A drone's arm tube is too thin to hold screws, and this part must give them a hold from inside.
- Tube: aluminium, 40 mm outside, 37 mm bore.
- A hinge fitting slides over the tube. Six M3 x 8 screws pass through both, in two rings 28 mm apart, with one screw on top and one at each side. Their heads seat 22.9 mm from the tube's axis.
- The user tightens a sleeve on the hinge by hand, which can twist the fitting with 10 N m.
- Power leads run through the middle and need a clear bore of at least 25 mm. No screw tip may touch them.
- Vibration, damp, 10 to 50 °C.
- 8,000 a year.

The 1.5 mm tube wall alone would give an M3 screw three turns of thread. A ring bonded inside, with a wall of about 4.2 mm, gives seven, as the screw fills 3.5 mm of it.

The bore follows from the screws. An 8 mm screw seated at 22.9 mm ends 14.9 mm from the axis. A bore of 29.5 mm would have its wall at 14.75 mm, so the tip of a screw of exact length would stop 0.15 mm inside the metal. But an M3 x 8 screw may be 0.29 mm too long, and its tip would then stand 0.14 mm into the bore, where it could touch the leads. So the bore is 28.5 mm. Its wall, at 14.25 mm, covers the longest screw by 0.36 mm, and the leads still have more than their 25 mm.

The outside is 36.85 mm, which leaves 0.075 mm all round for adhesive. A length of 40 mm covers both screw rings with 6 mm beyond each. Twist loads each screw with 10 / (6 x 0.0184) = 91 N, which is small.

It is turned from aluminium tube, with both ends bevelled inside so that the leads don't chafe, then drilled and tapped.

The model, in build123d:

```python
"""Root liner, standing on end: Z runs along the tube from the liner's inner end, and +Y is the tube's top. HINGE_SCREWS and LINER_FROM are places along the tube, counted from the hinge's pivot."""

from functools import cache
from build123d import *

HINGE_SCREWS = (-60, -32)
LINER_FROM, LINER_L, LINER_D, LINER_BORE = -66, 40, 36.85, 28.5  # the bore's wall covers the tip of the longest M3 x 8 screw
CUT = Mode.SUBTRACT
X, Y, Z = Vector(1, 0, 0), Vector(0, 1, 0), Vector(0, 0, 1)


def outline(points, plane=Plane.XY):
    with BuildSketch(plane) as s:
        Polygon(*[p[:2] for p in points], align=None)
        for x, y, r in (p for p in points if len(p) > 2 and p[2]):
            fillet(s.vertices().sort_by_distance((x, y, 0))[0], r)
    return s.sketch


def turned(profile, plane=Plane.XY, mode=Mode.ADD):
    """The profile (radius, height, corner radius) revolved about the plane's normal."""
    revolve(outline(profile, Plane(plane.origin, plane.x_dir, -plane.y_dir)), Axis(plane.origin, plane.z_dir), mode=mode)


def hole(at, way, d, depth, tap=False):
    return {"at": Vector(at), "way": Vector(way), "d": d, "depth": depth, "tap": tap}


def drill(holes):
    add([Solid.make_cylinder(h["d"] / 2, h["depth"], Plane(h["at"], z_dir=h["way"])) for h in holes], mode=CUT)
    for h in (h for h in holes if "point" in h):
        add(Solid.make_cone(h["d"] / 2, 0, h["point"], Plane(h["at"] + h["way"] * h["depth"], z_dir=h["way"])), mode=CUT)


LINER_HOLES = [hole(Z * (u - LINER_FROM) + way * (LINER_D / 2), -way, 3, 6, True) for u in HINGE_SCREWS for way in (Y, X, -X)]


@cache
def make_root_liner():  # gives the hinge screws their thread
    r, bore = LINER_D / 2, LINER_BORE / 2
    with BuildPart() as p:
        turned([(bore + 1.5, 0), (r - 0.5, 0), (r, 0.5), (r, LINER_L - 0.5), (r - 0.5, LINER_L), (bore + 1.5, LINER_L), (bore, LINER_L - 2.5), (bore, 2.5)])
        drill(LINER_HOLES)
    return p.part


result = make_root_liner()
```
